We need the barrel of a 12 kV expulsion fuse. It holds the gas of the arc, joins two metal ferrules and insulates them from each other once the fuse has blown.

Take the barrel's axis and lower end as datum. The ferrules have sockets of 30.2 mm bore. The lower socket's floor is at 0 and its rim at 26.5 mm; the upper one's rim is at 330 mm and its floor at 346 mm. A slot of 12 x 24 mm with round ends, centred in the upper floor, lets the gas up to a closed cap on that ferrule. A 3 mm pin comes through each ferrule, at 4 and 338 mm, both 45° round from the rear. The pins end 10 and 11.5 mm from the axis. Inside goes a bonded arc liner, 15.9 mm outside and as long as the barrel.

A large fault gives about 15 MPa inside and pulls the ferrules apart with 2 kN. The hook stick may press down with 300 N, 44 mm in front of the axis. Expect sun, rain and ice for decades, -40 to +40 °C. Yearly need: 20,000.

Gas pressure and 12 kV on the same wall call for a strong insulator, so I choose filament-wound glass-epoxy tube. It is sawn, its ends are turned to a length of 346 mm, and paint keeps the sun off the resin.

The bore is 16 mm for the liner. The ends are turned to 30 mm, which leaves 0.1 mm of bond all round. There the wall is 7 mm, and the hoop stress is 15 x (30² + 16²) / (30² - 16²) = 27 MPa. The shorter bond sees more than the 2 kN, because the gas lifts the upper ferrule and its cap over the whole slot, 257 mm²: 15 MPa x 257 mm² = 3,900 N, and 3,900 N / (π x 30 x 16 mm²) = 2.6 MPa. The hook stick adds 300 N x 44 mm / 2,440 mm³ = 5 MPa of bending.

Between the ends the tube stays 34 mm thick. The turned lengths are 26.7 and 16.2 mm, 0.2 mm more than the sockets, so the tube seats on their floors and not on its shoulders.

The pin holes are 3.3 mm, so the pins are tight in the ferrules only. At 5.2 mm deep they clear the pins' ends and leave 1.8 mm of wall before the bore.

The model, in CadQuery:

```python
"""Fuse tube."""

import cadquery as cq

TUBE_D = 34
SPIGOT_D = 30
ARC_D = 16
MOUTH_H = 11
LIP_L = 5
LOWER_L = 31.5
UPPER_H = 346
UPPER_SOCKET = 16
TUBE_H = MOUTH_H + LIP_L
TUBE_L = UPPER_H + UPPER_SOCKET - TUBE_H
SPIGOTS = (LOWER_L - LIP_L + 0.2, UPPER_SOCKET + 0.2)
PIN_ANGLE = 45
LOWER_PIN_Z = 9
UPPER_PIN_Z = 8

TUBE_PINS = (LOWER_PIN_Z - LIP_L, TUBE_L - UPPER_SOCKET + UPPER_PIN_Z)
TUBE_PIN_HOLE, TUBE_PIN_DEPTH = 3.3, 5.2  # the pins are tight in the ferrules only, and the bond fills the play

low, high = SPIGOTS[0], TUBE_L - SPIGOTS[1]
part = (
    cq.Workplane("XZ")
    .polyline([
        (ARC_D / 2, 0),
        (SPIGOT_D / 2, 0),
        (SPIGOT_D / 2, low),
        (TUBE_D / 2, low),
        (TUBE_D / 2, high),
        (SPIGOT_D / 2, high),
        (SPIGOT_D / 2, TUBE_L),
        (ARC_D / 2, TUBE_L),
    ])
    .close()
    .revolve(360, (0, 0, 0), (0, 1, 0))
)
pin_holes = (
    cq.Workplane("YZ", origin=(SPIGOT_D / 2, 0, 0))
    .pushPoints([(0, z) for z in TUBE_PINS])
    .circle(TUBE_PIN_HOLE / 2)
    .extrude(-TUBE_PIN_DEPTH)
    .rotate((0, 0, 0), (0, 0, 1), PIN_ANGLE)
)

result = part.cut(pin_holes)
```
